- Two of these hold a drone's forward radar and ground radar on one crossbar, 24 mm either side of its middle.
- Datum: the bar's axis, with x aft and y up. The bar is a plain 20 mm aluminium tube.
- Forward radar, 110 g: the middle of its back is at (−13, 24). It faces forward, tipped up 15°. M3 inserts, 7 mm deep, lie 2 mm below and 23 mm above that point along its back.
- Ground radar, 110 g: level, its back at y = −23, facing down. M3 inserts, 7 mm deep, at x = −29 and 27.
- Both must keep their aim under rotor vibration, and the aim must be adjustable at assembly.
- Mist and rinsing. 800 a year.

One plate can set both radars' angles, so their aim to each other is cut in and only the whole needs setting. I mill it from 6061-T6, 8 mm thick, which needs no tool of its own at 800 a year.

The plate has a 20 mm bore for the bar and a 2 mm slit on the aft side. One M4 screw across the slit, 16.5 mm behind the axis, clamps it. Slackened, the bracket turns on the bar for aiming. The front edge of the screw's 7 mm cap head lies 13 mm behind the axis. With the seat's inner corner at 13 mm too, its 2.5 mm radius would stand 0.4 mm high under that edge, and the head would not sit flat. So the corner lies at 11 mm, and the seat is flat from 12.8 mm back, with no spot-face to cut. At y = 7 that corner would leave only 3.5 mm of wall round the bar; the seat is therefore at y = 8, which leaves 4.1 mm, against 4 mm over the top of the bar.

A level foot under the bar takes the ground radar, and an upright tipped 15° takes the forward one. Both are 5 mm thick at the screws, so an M3 × 10 reaches 5 mm into the 7 mm inserts without bottoming.

The model, in build123d:

```python
"""Radar bracket."""

import math
from collections import namedtuple
from build123d import *

def sin(angle):
    return math.sin(math.radians(angle))


def cos(angle):
    return math.cos(math.radians(angle))


def tan(angle):
    return math.tan(math.radians(angle))


AFT, FORE = (0, 1, 0), (0, -1, 0)  # named for the whole drone; on this bracket, with X aft and Y up, they point up and down
Bore = namedtuple("Bore", "at along d depth tap tap_depth ream sink", defaults=(0, 0, False, 0))
PITCH = {3: 0.5, 4: 0.7, 5: 0.8, 6: 1, 10: 1.5, 12: 1.5}
CLEAR = {3: 3.4, 4: 4.5, 5: 5.5, 6: 6.6}


def tapped(at, along, size, depth, through=False):
    """A tapped hole; a blind one is drilled three pitches deeper than its thread."""
    return Bore(tuple(at), tuple(along), size - PITCH[size], depth + 3 * PITCH[size] * (not through), size, depth)


def clearance(at, along, size, depth):
    return Bore(tuple(at), tuple(along), CLEAR[size], depth)


def rounded(points):
    """The face inside corners (x, y) or (x, y, radius)."""
    if sum(a[0] * b[1] - a[1] * b[0] for a, b in zip(points, [*points[1:], points[0]])) < 0:
        points = points[::-1]
    corners, turns, edges = [Vector(p[0], p[1]) for p in points], [], []
    for k, corner in enumerate(corners):
        radius = points[k][2] if len(points[k]) > 2 else 0
        back, on = (corners[k - 1] - corner).normalized(), (corners[(k + 1) % len(corners)] - corner).normalized()
        half = back.get_angle(on) / 2
        reach = radius / tan(half)
        turns.append((corner + back * reach, corner + (back + on).normalized() * (radius / sin(half) - radius), corner + on * reach) if radius else (corner,))
    for this, following in zip(turns, turns[1:] + turns[:1]):
        if len(this) > 1:
            edges.append(Edge.make_three_point_arc(*this))
        if (this[-1] - following[0]).length > 1e-5:
            edges.append(Edge.make_line(this[-1], following[0]))
    return Face(Wire(edges))


def sketch(points, plane=Plane.XY, inset=0):
    with BuildSketch(plane) as drawn:
        add(rounded(points))
        if inset:
            offset(amount=-inset, kind=Kind.INTERSECTION)
    return drawn.sketch


def rod(at, way, d, length, mode=Mode.ADD, end_d=None):
    """A round boss or hole from that place; with end_d it is tapered."""
    plane = Plane(Vector(at), z_dir=Vector(way))
    add(Solid.make_cone(d / 2, end_d / 2, length, plane) if end_d else Solid.make_cylinder(d / 2, length, plane), mode=mode)


def block(x, y, z, mode=Mode.ADD):
    """A box between pairs of coordinates."""
    x, y, z = sorted(x), sorted(y), sorted(z)
    add(Solid.make_box(x[1] - x[0], y[1] - y[0], z[1] - z[0], Plane((x[0], y[0], z[0]))), mode=mode)


def drill(bores):
    for b in bores:
        rod(b.at, b.along, b.d, b.depth, Mode.SUBTRACT)
        if b.tap:
            rod(b.at, b.along, b.tap, b.tap_depth, Mode.SUBTRACT)
        if b.sink:
            rod(b.at, b.along, b.sink, (b.sink - b.d) / 2, Mode.SUBTRACT, b.d)


CROSSBAR_D = 20
RADAR_TILT = 15
RADAR_BRACKET_T = 8
RADAR_FOOT = -23
RADAR_LEAN = Vector(sin(RADAR_TILT), cos(RADAR_TILT), 0)
RADAR_BACK = Vector(cos(RADAR_TILT), -sin(RADAR_TILT), 0)
RADAR_SEAT = Vector(-13, 24, 0)  # the middle of the forward radar's back
RADAR_SCREWS = (-2, 23)
GROUND_RADAR_SCREWS = (-29, 27)
RADAR_BRACKET = [
    (-33, RADAR_FOOT), (31, RADAR_FOOT), (31, RADAR_FOOT + 5), (21, RADAR_FOOT + 5, 2.5), (21, 8), (11, 8, 2.5), (9, 14, 6),  # the clamp screw's seat is flat under its whole head
    (*tuple(RADAR_SEAT + RADAR_BACK * 5 - RADAR_LEAN * 9)[:2], 2.5), tuple(RADAR_SEAT + RADAR_BACK * 5 + RADAR_LEAN * 28)[:2],
    tuple(RADAR_SEAT + RADAR_LEAN * 28)[:2],
    (*tuple(RADAR_SEAT - RADAR_LEAN * (42 / cos(RADAR_TILT)))[:2], 2.1), (-33, RADAR_FOOT + 5),
]
RADAR_BRACKET_BORES = [
    *(clearance(RADAR_SEAT + RADAR_LEAN * k, RADAR_BACK, 3, 5) for k in RADAR_SCREWS),
    *(clearance((x, RADAR_FOOT, 0), AFT, 3, 5) for x in GROUND_RADAR_SCREWS),
    tapped((16.5, RADAR_FOOT, 0), AFT, 4, -RADAR_FOOT - 1, through=True), clearance((16.5, 8, 0), FORE, 4, 7),
]

with BuildPart() as bracket:
    extrude(sketch(RADAR_BRACKET), RADAR_BRACKET_T / 2, both=True)
    Cylinder(CROSSBAR_D / 2, RADAR_BRACKET_T, mode=Mode.SUBTRACT)
    block((0, 25), (-1, 1), (-5, 5), Mode.SUBTRACT)
    drill(RADAR_BRACKET_BORES)

result = bracket.part
```
